- Joins two neighbouring tubes of a condenser, so that the refrigerant passes from one row to the next.
- The tubes are copper, parallel, 25 mm apart, and end level with each other. Their bore is 6.75 mm.
- Datum: the mouths of these tubes. The cabinet's side panel is 27 mm in front of them, and the condenser's steel end plate 5.8 mm behind.
- The joints must stay gas-tight for the chiller's life: the refrigerant is propane, at up to 29 bar.
- They are made by torch, with the condenser already assembled.
- Nine per chiller and 2,000 chillers a year make 18,000.

Propane at 29 bar calls for brazed joints, and copper on copper brazes readily. The bend slides inside the condenser tubes, so neither part needs a flared end or a separate socket.

Tube of 6.5 mm leaves 0.125 mm a side in the 6.75 mm bore, a gap that draws in the braze. Each leg enters 10 mm. Pressure pulls on a joint with 2.9 MPa × 35.8 mm² = 104 N, and the lap offers π × 6.5 × 10 = 204 mm², so the braze carries only 0.5 MPa in shear.

The bend's radius is 12.5 mm, half the tube spacing and nearly twice the diameter. It begins 3.5 mm outside the mouths, so the joint lies wholly on straight, round tube. The whole bend stands out 19.25 mm and clears the side panel by almost 8 mm.

With 0.7 mm wall the legs see 2.9 × 5.1 / 1.4 = 11 MPa.

The part in CadQuery (millimetres):

```python
"""Return bend."""

import cadquery as cq

ROW = 25
LINE_D = 6.5
LINE_WALL = 0.7
LAP = 10
BEND_X = 16  # centreline at the far end of the bend

path = (
    cq.Workplane("XZ")
    .moveTo(-LAP, -ROW / 2)
    .lineTo(BEND_X - ROW / 2, -ROW / 2)
    .threePointArc((BEND_X, 0), (BEND_X - ROW / 2, ROW / 2))
    .lineTo(-LAP, ROW / 2)
)

result = (
    cq.Workplane("YZ", origin=(-LAP, 0, -ROW / 2))
    .circle(LINE_D / 2)
    .circle(LINE_D / 2 - LINE_WALL)
    .sweep(path)
)
```
